Hold a 12 g camera in the nose of a quadcopter so that its tilt can be set by hand anywhere from 10 to 30° upward.

Datum: a flat seat in the plastic frame is z = 0; x = 0 is the centre line and y points forward. The seat is 22 mm wide, from y 69, where an open bay ends, to the edge of an open window at y 79.5, and has two pilot holes for 2.9 mm tapping screws at (±6.2, 73.4). From y 76.5 to 81 a cover passes only 1.7 mm above the seat. The window is at least 32 mm wide as far as y 97.

The camera is 26 mm wide, with an M2 thread in each side on a tilt axis at y 93.5, z 5.7. At seat height its back swings to y 90. A crash at 100 g loads it with 12 N. It is used outdoors, and 500 are needed a year.

The 1.7 mm gap under the cover sets the thickness: 1.5 mm aluminium sheet slips through. It is laser cut and has two ears bent up, which at 500 a year needs no special tool.

The foot is 21 mm wide for the 22 mm seat, with two 3.2 mm holes for the screws. Past the seat it widens into a short channel, 26 mm inside, to suit the camera's width. The floor stops at y 87.5, about 2.5 mm short of the camera's back. Only the ears run on, to y 96.5, each with a 2.2 mm hole on the tilt axis. Two M2 screws clamp the camera there at any angle, by friction.

In a crash 12 N acts 20 mm ahead of the foot screws. Across their holes the section modulus is 5.5 mm³, so the stress is about 45 MPa, well below the sheet's yield. The bends have a 1.5 mm inner radius, and the piece is anodised.

The model, in CadQuery:

```python
"""Camera bracket. The underside of its foot is z = 0.

The heights in CAMERA_AT, BRACKET_Z and EAR_Z count from the underside of the frame, 10.3 lower.
"""

import cadquery as cq

BOARD_HOLE = 3.2
CAMERA_AT = (0, 93.5, 16)
CAMERA_W = 26
BRACKET_T, BRACKET_R, BRACKET_Z, BRACKET_BACK = 1.5, 1.5, 10.3, 70  # the bracket's foot
FOOT_W, FOOT_R, BEND_Y, EAR_Z, EAR_END, EAR_R, EAR_HOLE = 21, 2, (82, 87.5), (13.4, 19), 96.5, 2.5, 2.2
BRACKET_SCREWS = [(-6.2, 73.4), (6.2, 73.4)]

inside, outer_r = CAMERA_W / 2, BRACKET_R + BRACKET_T
low, high = (z - BRACKET_Z for z in EAR_Z)
bend_length = BEND_Y[1] - BEND_Y[0]

channel = (
    cq.Workplane("XY", origin=(0, BEND_Y[0], BRACKET_T))
    .box(2 * inside, bend_length, high, centered=(True, False, False))
    .edges("|Y and <Z")
    .fillet(BRACKET_R)
)
bend = (
    cq.Workplane("XY", origin=(0, BEND_Y[0], 0))
    .box(2 * (inside + BRACKET_T), bend_length, high, centered=(True, False, False))
    .edges("|Y and <Z")
    .fillet(outer_r)
    .cut(channel)
)

foot = (
    cq.Workplane("XY", origin=(0, BRACKET_BACK, 0))
    .box(FOOT_W, BEND_Y[0] - BRACKET_BACK, BRACKET_T, centered=(True, False, False))
    .edges("|Z and <Y")
    .fillet(FOOT_R)
    .faces(">Z")
    .workplane(origin=(0, 0, 0))
    .pushPoints(BRACKET_SCREWS)
    .hole(BOARD_HOLE)
)

ear = (
    cq.Workplane("XY", origin=(inside, BEND_Y[1], low))
    .box(BRACKET_T, EAR_END - BEND_Y[1], high - low, centered=False)
    .edges("|X and >Y")
    .fillet(EAR_R)
    .faces(">X")
    .workplane(origin=(0, CAMERA_AT[1], CAMERA_AT[2] - BRACKET_Z))
    .hole(EAR_HOLE)
)

result = bend.union(foot).union(ear).union(ear.mirror("YZ"))
```
